An optical encoder's glass disc, 26 mm across, 12 mm in the bore and 1 mm thick, has to be carried on the end of a motor shaft, together with a 10 × 5 × 3 ring magnet that a sensor on the circuit board reads. With the disc's front face as datum, the board is 3.4 mm behind it, and the shaft's 7.99 mm end begins 2.5 mm ahead of it and is 11 mm long, with a flat 0.5 mm deep along its last 5.5 mm. A fixed floor stands 9 mm ahead, with a 12.5 mm hole round the shaft. The disc's distance from the board must be adjustable at assembly by half a millimetre each way and then stay put at 4,000 rpm and 57,000 rad/s². The disc should run true within 0.03 mm. 12,000 a year.

Running true decides the process: bore and disc seat are turned in one holding. I choose stainless 303 because it cuts freely and hardly disturbs the magnet's field.

The disc is bonded on an 11.98 mm nose against a 15 mm shoulder. The magnet lies in a 10.1 mm pocket in the same nose, facing the board, which is still 2.1 mm away.

The bore slides on the shaft for setting the gap. An 11 mm skirt reaches through the floor's hole with 0.75 mm to spare all round, and lengthens the guided part from 5.5 to 9.5 mm, so the disc doesn't tilt. One M3 set screw then locks the hub on the flat. Hub, disc and magnet have an inertia of about 4.5 × 10⁻⁷ kg·m², so the hardest acceleration asks only 0.03 N·m of it. The 3.5 mm wall gives the screw seven threads.

The part in CadQuery (millimetres):

```python
"""Encoder hub. The disc seats at z = 0, on the nose; the turn magnet lies in the nose."""

import cadquery as cq

BOND = 0.05
DISC_BORE = 12
DISC_PLAY = 0.02
HUB_D, HUB_L, HUB_SKIRT_D, HUB_SKIRT, HUB_NOSE = 15, 8, 11, 4, -1.3  # from the disc's seat
HUB_BORE = 8
HUB_CHAMFER = 0.3
HUB_SCREW_Z = 5.2
RING_OD = 10
RING_T = 3


def half_section(points):
    """A closed outline of (radius, z), to be revolved about Z."""
    return cq.Workplane("XZ").polyline(points).close()


DISC_SEAT_D, RING_POCKET_D, RING_FLOOR = DISC_BORE - DISC_PLAY, RING_OD + 2 * BOND, HUB_NOSE + RING_T

bore, pocket, nose, r, skirt, end, c = HUB_BORE / 2, RING_POCKET_D / 2, DISC_SEAT_D / 2, HUB_D / 2, HUB_SKIRT_D / 2, HUB_L + HUB_SKIRT, HUB_CHAMFER
hub = half_section([(pocket, HUB_NOSE), (nose - c, HUB_NOSE), (nose, HUB_NOSE + c), (nose, 0), (r, 0), (r, HUB_L), (skirt, HUB_L), (skirt, end - c), (skirt - c, end),
                    (bore + c, end), (bore, end - c), (bore, RING_FLOOR), (pocket, RING_FLOOR)]).revolve(360, (0, 0), (0, 1))
screw = cq.Workplane("XZ").center(0, HUB_SCREW_Z).circle(3 / 2).extrude(HUB_D)  # M3

result = hub.cut(screw)
```
